This joint connects a leg of a drone's landing gear to its skid. The skid, a 16 mm tube, runs level through the joint, with its axis 20 mm above the floor at rest. The leg, an 18 mm tube, leans 19.5° sideways from the vertical, square to the skid, and its end stops 10 mm from the skid's axis. In a hard landing the gear sinks, and after about 10 mm the joint itself must meet the floor flat and stop the skid from bending further. The leg's peak load is then 1,190 N. Neither tube may be drilled here. Outdoor use from −20 to 50 °C; 240 a year.

Two tubes crossing at a lean, with a flat underside, make an awkward shape to machine, so I print it in PA12.

The tubes may not be drilled, so the joint has to grip. A 1.2 mm slit runs through the leg's sleeve and the top of the skid's sleeve. Two M3 screws with trapped nuts, 16 mm either side of the leg, close both at once. The bores are 0.1 mm over the tubes and the walls 2.2 mm, so the sleeves can flex shut. The skid is held over 44 mm and the leg over 30.

Below, a sole 12 mm wide is turned back by 19.5°, so it lies level when the leg leans. It is 10.3 mm under the skid's axis, hence 9.7 mm off the floor. Even if it took the full 1,190 N, its 12 × 44 mm would see only 2.3 MPa, and the skid lies directly above to back it.

The model, in CadQuery:

```python
"""Skid tee. The skid runs along x, the leg up z."""

import cadquery as cq

CLEAR = {2.5: 2.9, 3: 3.4, 4: 4.5, 6: 6.6}  # clearance holes
LEAD_IN = 0.5
SPLAY = 19.5
LEG_D = 18
SKID_D = 16
TEE_WALL, TEE_GAP, TEE_SLIT, TEE_EAR_T, TEE_EAR_R, TEE_NUT = 2.2, 0.1, 1.2, 11, 4.4, 2.4
SKID_TEE_L, SKID_TEE_H, SKID_TEE_SCREW, LEG_FOOT = 44, 40, (16, 14.5), 10
SOLE_W = 12


def mirrored(half):
    """A closed outline from its half on the +x side."""
    return [*half, *[(-x, y) for x, y in reversed(half) if x]]


def pinch_holes(x, z):
    """For an M3 screw along y and its trapped nut."""
    screw = cq.Workplane("XZ", origin=(x, 0, z)).circle(CLEAR[3] / 2).extrude(TEE_EAR_T, both=True)
    head = cq.Workplane("XZ", origin=(x, -TEE_EAR_T / 2, z)).circle(6.2 / 2).extrude(TEE_EAR_T)
    nut = (
        cq.Workplane("XZ", origin=(x, TEE_EAR_T / 2 - TEE_NUT, z))
        .polygon(6, 5.7, circumscribed=True)
        .extrude(-TEE_EAR_T)
    )
    return screw.union(head).union(nut)


x, z = SKID_TEE_SCREW
sole_h = SKID_D / 2 + TEE_WALL + TEE_GAP

skid = cq.Workplane("ZY", origin=(SKID_TEE_L / 2, 0, 0)).circle(SKID_D / 2 + TEE_WALL).extrude(SKID_TEE_L)
sole = (  # the sole lies level, backed by the skid
    cq.Workplane("XY")
    .box(SKID_TEE_L, SOLE_W, sole_h)
    .translate((0, 0, -sole_h / 2))
    .rotate((0, 0, 0), (1, 0, 0), SPLAY)
)
leg = cq.Workplane("XY", origin=(0, 0, 2)).circle(LEG_D / 2 + TEE_WALL).extrude(SKID_TEE_H - 2)
ears = (
    cq.Workplane("XZ")
    .polyline(mirrored([(x + TEE_EAR_R + 1, 0), (x + TEE_EAR_R + 1, z + 2), (LEG_D / 2 - 2, SKID_TEE_H - 4)]))
    .close()
    .extrude(TEE_EAR_T / 2, both=True)
    .edges("|Y")
    .fillet(2)
)

skid_bore = cq.Workplane("ZY", origin=(SKID_TEE_L, 0, 0)).circle((SKID_D + TEE_GAP) / 2).extrude(2 * SKID_TEE_L)
leg_bore = cq.Workplane("XY", origin=(0, 0, LEG_FOOT)).circle((LEG_D + TEE_GAP) / 2).extrude(SKID_TEE_H)
slit = cq.Workplane("XY").box(2 * SKID_TEE_L, TEE_SLIT, SKID_TEE_H, centered=(True, True, False))

tee = skid.union(sole).union(leg).union(ears).cut(skid_bore).cut(leg_bore)

# The chamfer at the mouth of each bore.
tee = tee.faces(">Z").edges(cq.selectors.RadiusNthSelector(0)).chamfer(LEAD_IN)
tee = tee.faces("<X or >X").edges(cq.selectors.RadiusNthSelector(0)).chamfer(LEAD_IN)

tee = tee.cut(slit)
for side in (1, -1):
    tee = tee.cut(pinch_holes(side * x, z))

result = tee
```
